This is the right half of a drone camera's case. The left half, a cover, closes it on the upright plane through the lens axis. Datum is the point where that axis crosses the pitch axis.

The camera module has a body 17.5 mm square, from 5.5 mm behind the datum to 3 mm ahead, and a lens barrel 12.9 mm across that ends 17 mm ahead. Soft thermal pads, 2.5 mm thick when free, lie above and below the body and must be squeezed, because the case is the module's only heat sink.

The pitch motor's face is 12 mm to the right. It is 19 mm across, with a 4 mm hollow shaft for the cable and three M2 threads on a 12 mm circle, one pointing ahead. Two M2 screws come from the cover, 9.4 mm behind the datum and 7.4 mm above and below it.

The case tilts from 45° up to 135° down. A bracket stands 20.5 mm behind the pitch axis, and the heads of its three screws reach to 18.9 mm behind it. Yearly need: 2,000.

The case has to conduct heat, so plastic is out. A thin box with a half-round lens hood would take long to mill, so I die-cast it in A380, with the die opening along the pitch axis.

The box is 28 by 24 mm at the seam and 12 mm deep, with 1.1 mm walls there. Inside, the height at the seam is 21.8 mm. That leaves 2.15 mm for each 2.5 mm pad, and the core's 3° draft squeezes the pads harder toward the motor. The outside drafts at 1.5°.

Half of a 13 mm lens bore runs through the hood, which ends 17.5 mm ahead and shades the barrel. Its farthest edge is 18.9 mm from the pitch axis, so it passes the bracket. Tilted 135° down, it comes 17.7 mm back and clears the bracket's screw heads by 1.2 mm.

The cover's screws go into bosses in the two rear corners, clear of the module. Wells cored from the motor side leave 3.5 mm of metal for each M2 thread, which avoids thick lumps that could turn porous. The motor's three 2.2 mm holes are drilled, and a 4.1 mm cored hole lets the cable in.

The model, in build123d:

```python
"""Camera housing."""

import math
from build123d import *

DRAFT = 1
CLEAR_D = 2.4
M2_CLEAR_D = 2.2
GIMBAL_BOLT_R = 6
GIMBAL_BORE = 4
PITCH_FACE_X = 12
CAMERA = (28, 24)
CAMERA_R = 5
CAMERA_WALL = 1.1
LENS_D = 13
HOOD_D = 17
HOOD_Y = 17.5
CAMERA_SCREWS, CAMERA_SEAT, CAMERA_THREAD_L, CAST_DRAFT, CORE_DRAFT, CAST_R = [(-9.4, 7.4), (-9.4, -7.4)], 1.5, 3.5, 1.5, 3, 0.8


def ring_of(count, radius, start=0):
    return [(radius * math.cos(a), radius * math.sin(a)) for a in (math.radians(start + 360 * k / count) for k in range(count))]


def slope(degrees):
    return math.tan(math.radians(degrees))


def posts(spots, z0, z1, d, draft=DRAFT):
    """Round bosses or core pins, d across at z0 and narrowing toward z1."""
    narrow = d - 2 * abs(z1 - z0) * slope(draft)
    planes = [Plane((x, y, z0), z_dir=(0, 0, z1 - z0)) for x, y in spots]
    return [Solid.make_cone(d / 2, narrow / 2, abs(z1 - z0), plane) if draft else Solid.make_cylinder(d / 2, abs(z1 - z0), plane) for plane in planes]


def span(x0, x1, y0, y1):
    return [(x0, y0), (x1, y0), (x1, y1), (x0, y1)]


def turned(profile):
    """A solid of revolution about z from (radius, z) corners."""
    return Solid.revolve(Face(Wire.make_polygon([(r, 0, z) for r, z in profile])), 360, Axis.Z)


GIMBAL_BOLTS = ring_of(3, GIMBAL_BOLT_R)


def camera_form(wall, z):
    """The camera housing's outside, or what lies wall inside it, from its seam to z; x looks ahead, y up."""
    def level(height):
        step = wall + abs(height) * slope(CORE_DRAFT if wall else CAST_DRAFT)
        plan = Face(Wire.make_polygon([(x, y, height) for x, y in span(step - CAMERA[0] / 2, CAMERA[0] / 2 - step, step - CAMERA[1] / 2, CAMERA[1] / 2 - step)]))
        return plan.fillet_2d(CAMERA_R - step, plan.vertices()).outer_wire()
    return Solid.make_loft([level(0), level(z)], ruled=True)


def lens_bore():
    return Solid.make_cylinder(LENS_D / 2, HOOD_Y - 11.5, Plane((11.5, 0, 0), z_dir=(1, 0, 0)))


def camera_wells(z, more=0.0):
    """The cored wells of the two screws: for their heads in the cover, behind their threads in the housing."""
    floor, d = (CAMERA_THREAD_L, 3.6) if z > 0 else (-CAMERA_SEAT, 4.3)
    return posts(CAMERA_SCREWS, z, floor - math.copysign(more / 2, z), d + more + 2 * abs(z - floor) * slope(CORE_DRAFT), CORE_DRAFT)


drilled = True
z = PITCH_FACE_X
drilled = drilled

up = math.copysign(1, z)
inner, outer_end = z - up * CAMERA_WALL, -1 if up > 0 else 0
hood = turned([(0, 13.2), (HOOD_D / 2 + 0.6, 13.2), (HOOD_D / 2 - 0.6, HOOD_Y - 0.3), (LENS_D / 2, HOOD_Y), (0, HOOD_Y)]).moved(Rot(0, 90, 0))
with BuildPart() as room:
    add(camera_form(CAMERA_WALL, inner))
    for x, y in CAMERA_SCREWS:  # the screws' bosses fill the two rear corners
        for height in (0, inner):
            r = (2.9 if up > 0 else 3.2) + abs(height) * slope(CORE_DRAFT)
            with BuildSketch(Plane.XY.offset(height)):
                with Locations((x - 3, y + math.copysign(3, y))):
                    RectangleRounded(2 * r + 6, 2 * r + 6, r)
        loft(ruled=True, mode=Mode.SUBTRACT)
    fillet(room.edges().group_by(Axis.Z)[outer_end], 0.5)
with BuildPart() as half:
    add(camera_form(0, z))
    fillet(half.edges().group_by(Axis.Z)[outer_end], CAST_R)
    add(hood & Solid.make_box(40, 40, 20, Plane((-20, -20, min(0, 20 * up)))))
    add([room.part, lens_bore(), *camera_wells(z)], mode=Mode.SUBTRACT)
    if up > 0:  # the cable's hole
        add(posts([(0, 0)], inner, z, GIMBAL_BORE + 0.1, CORE_DRAFT), mode=Mode.SUBTRACT)
    if drilled:  # M2 and the pitch motor's bolts in the housing, clearance in the cover
        add(posts(CAMERA_SCREWS, 0, z, 2, 0) + posts(GIMBAL_BOLTS, inner, z, M2_CLEAR_D, 0) if up > 0 else posts(CAMERA_SCREWS, 0, z, CLEAR_D, 0), mode=Mode.SUBTRACT)

result = half.part
```
